A small hand screw sets the sideways position of the cover film in a taping machine. It turns in place and moves a plastic film shoe along its axis. Zero is the front face of the rear post, and positions run forward.

- Rear post: 10 mm thick, 6 mm hole. A thumb screw from above clamps the screw at -5 mm.
- Front block: from 107 to 125 mm, 6 mm hole.
- Shoe: tapped M8 x 1.25, 19 mm long and kept from turning. Its rear face moves from 0 to 3 mm. It is put on before the screw enters the post.
- A second film guide slides over the screw with a 9 mm hole, anywhere between shoe and front block.
- Knob: 6 mm bore, 38 mm deep, starting at 125.2 mm, with its set screw at 155.2 mm.

Finger force only. The screw should stay put endways, and must not rust where people wipe with alcohol. 200 a year.

Post and front block stand 107 mm apart, and the screw can be held endways between them without any extra part. Its 8 mm middle is 106.8 mm long, which leaves 0.2 mm of end play. Both ends are turned down to 5.95 mm and run in the 6 mm holes.

I start from 8 mm bright bar in 420 stainless. It needs no coating, and it is hard enough for a thumb screw that clamps on the rear journal.

The M8 thread is cut at the rear end, since the shoe never reaches beyond 3 + 19 = 22 mm. The shoe goes on over the thinner rear journal. Further forward the bar stays plain, and the second guide passes over it with 1 mm of play.

One turn moves the shoe 1.25 mm, so its whole 3 mm takes 2.4 turns.

The front journal runs on to 161 mm, inside the knob. Its last 11 mm have a flat for the knob's set screw.

CAD program (build123d, mm):

```python
"""Film screw. The thread is at its rear end: the shoe is screwed on over the rear journal, and both go into the post together."""

from build123d import *

TAPE_W = 24
TRACK_PLAY = 0.4
GUIDE_WALL_Y = -105  # the fixed wall, on the side of the sprocket holes
REAR, FORE = 1, -1  # the two sides of the track, as the way outward along y
WALL_V = {REAR: 3, FORE: 0.8}
RAIL_Y = {REAR: GUIDE_WALL_Y - WALL_V[REAR], FORE: GUIDE_WALL_Y - TAPE_W - TRACK_PLAY + WALL_V[FORE]}  # the datum lines
RAIL_T = 15
FILM_THREAD = 8
FILM_JOURNAL_D = 6
FILM_POST_T = 10
FILM_POST_Y, FILM_END_Y, FILM_END_T = RAIL_Y[REAR] + RAIL_T, -200, 18
CUT = Mode.SUBTRACT


def block(xs, ys, zs, mode=Mode.ADD):
    with Locations((min(xs), min(ys), min(zs))):
        Box(abs(xs[1] - xs[0]), abs(ys[1] - ys[0]), abs(zs[1] - zs[0]), align=Align.MIN, mode=mode)


def outline(*points):
    """A sketch through corners (u, v), or (u, v, radius) where one is rounded."""
    with BuildSketch(mode=Mode.PRIVATE) as sketch:
        with BuildLine():
            Polyline(*[p[:2] for p in points], close=True)
        make_face()
        for u, v, r in (p for p in points if len(p) == 3 and p[2]):
            fillet(sketch.vertices().sort_by_distance((u, v, 0))[0], r)
    return sketch.sketch


def turned(*points, mode=Mode.ADD):
    """Revolves a half section (r, z) about z."""
    add(revolve(Plane.XZ * outline(*points), Axis.Z, mode=Mode.PRIVATE), mode=mode)


def stepped(start, *steps, bore=0, edge=0.5, lead=0):
    """A turned piece along z from start, in steps (diameter, z where it ends), with both ends chamfered; lead chamfers the bore."""
    section, z = [], start
    for d, end in steps:
        section += [(d / 2, z), (d / 2, end)]
        z = end
    if edge:
        first, last = section[0][0], section[-1][0]
        section = [(first - edge, start), (first, start + edge), *section[1:-1], (last, z - edge), (last - edge, z)]
    mouths = [(bore / 2, z - lead), (bore / 2, start + lead)] if lead else []
    turned((bore / 2 + lead, start), *section, (bore / 2 + lead, z), *mouths)


def flat(r, span, angle=0):
    """A flat for a set screw or spanner, r from the axis."""
    with Locations(Rot(0, 0, angle)):
        block((r, r + 10), (-15, 15), span, CUT)


span, journal = FILM_POST_Y - FILM_END_Y, FILM_JOURNAL_D - 0.05
with BuildPart() as screw:
    stepped(-FILM_POST_T, (journal, 0.1), (FILM_THREAD, span - 0.1), (journal, span + FILM_END_T + 36), edge=0.3)
    flat(2.5, (span + FILM_END_T + 25, span + FILM_END_T + 36), 90)

result = screw.part
```
